We project stars on a bedroom ceiling by shining through holes in a dark disc, and this is that disc.

It lies on top of a clear drum whose rim has an inner radius of 38.1 mm. A clear lid snaps on over it. The lid has a recess 0.25 mm deep and 39.75 mm in radius for the disc, but three catches inside the lid leave only 39.7 mm to pass. The light comes from LEDs 1.6 mm across, near the axis and about 45 mm below the disc. The ceiling is 1 to 3 m away.

Parents swap the disc by hand, so it must drop in and out freely and survive some bending. The drum turns about once a minute, and the picture should look lively all the way round. One per lamp, 100,000 a year, plus any picture sets we sell later.

The disc must block light, lie flat in 0.25 mm and bear handling, so it is dark PET film of that thickness. Steel-rule die cutting suits both the volume and later picture sets, since a new picture needs only a new die.

The radius is 39.55 mm. That passes the lid's catches with 0.15 mm to spare and still rests 1.4 mm on the drum's rim all round.

The openings are punched right through, so clear light passes. Their size follows from the LEDs: the blurred edge is about as wide, compared with the star, as 1.6 mm is to the opening. The stars are drawn in circles 10 and 12 mm across, but with their points rounded they measure about 8.3 and 10.2 mm, which makes that about a fifth and a sixth. Six large ones stand on a 27 mm radius and three smaller ones on 15 mm. Round planets fill the centre and the gaps, six of them only 4 mm across, which will look soft. Corners are rounded by 0.4 mm for the bent rule.

CAD program (build123d, mm):

```python
"""Top film."""

from math import cos, radians, sin
from build123d import *

bead_r = 40
lid_barb = 0.3
film_t = 0.25
top_film_r = bead_r - lid_barb - 0.15
star_waist = 0.45
top_stars = [(60 * k, 27, 6) for k in range(6)] + [(30 + 120 * k, 15, 5) for k in range(3)]
top_planets = [(0, 0, 5)] + [(30 + 60 * k, 30, 2) for k in range(6)]


def polar(r, angle, centre=(0, 0)):
    return (centre[0] + r * cos(radians(angle)), centre[1] + r * sin(radians(angle)))


def outline(*corners, plane=Plane.XZ):
    """A closed sketch through corners; a third number rounds that corner."""
    points = [c[:2] for c in corners]
    if sum(a[0] * b[1] - a[1] * b[0] for a, b in zip(points, points[1:] + points[:1])) < 0:
        points.reverse()
    with BuildSketch(plane) as sketch:
        Polygon(*points, align=None)
        for u, v, radius in (c for c in corners if len(c) > 2):
            fillet(sketch.vertices().sort_by_distance((u, v, 0))[0], radius)
    return sketch.sketch


def star_corners(r, centre=(0, 0)):
    return [(*polar(r * (star_waist if k % 2 else 1), 90 + 36 * k, centre), 0.4) for k in range(10)]


with BuildPart() as film:
    with BuildSketch():
        Circle(top_film_r)
        add([outline(*star_corners(r, polar(out, angle)), plane=Plane.XY) for angle, out, r in top_stars], mode=Mode.SUBTRACT)
        for angle, out, r in top_planets:
            with Locations(polar(out, angle)):
                Circle(r, mode=Mode.SUBTRACT)
    extrude(amount=film_t)

result = film.part
```
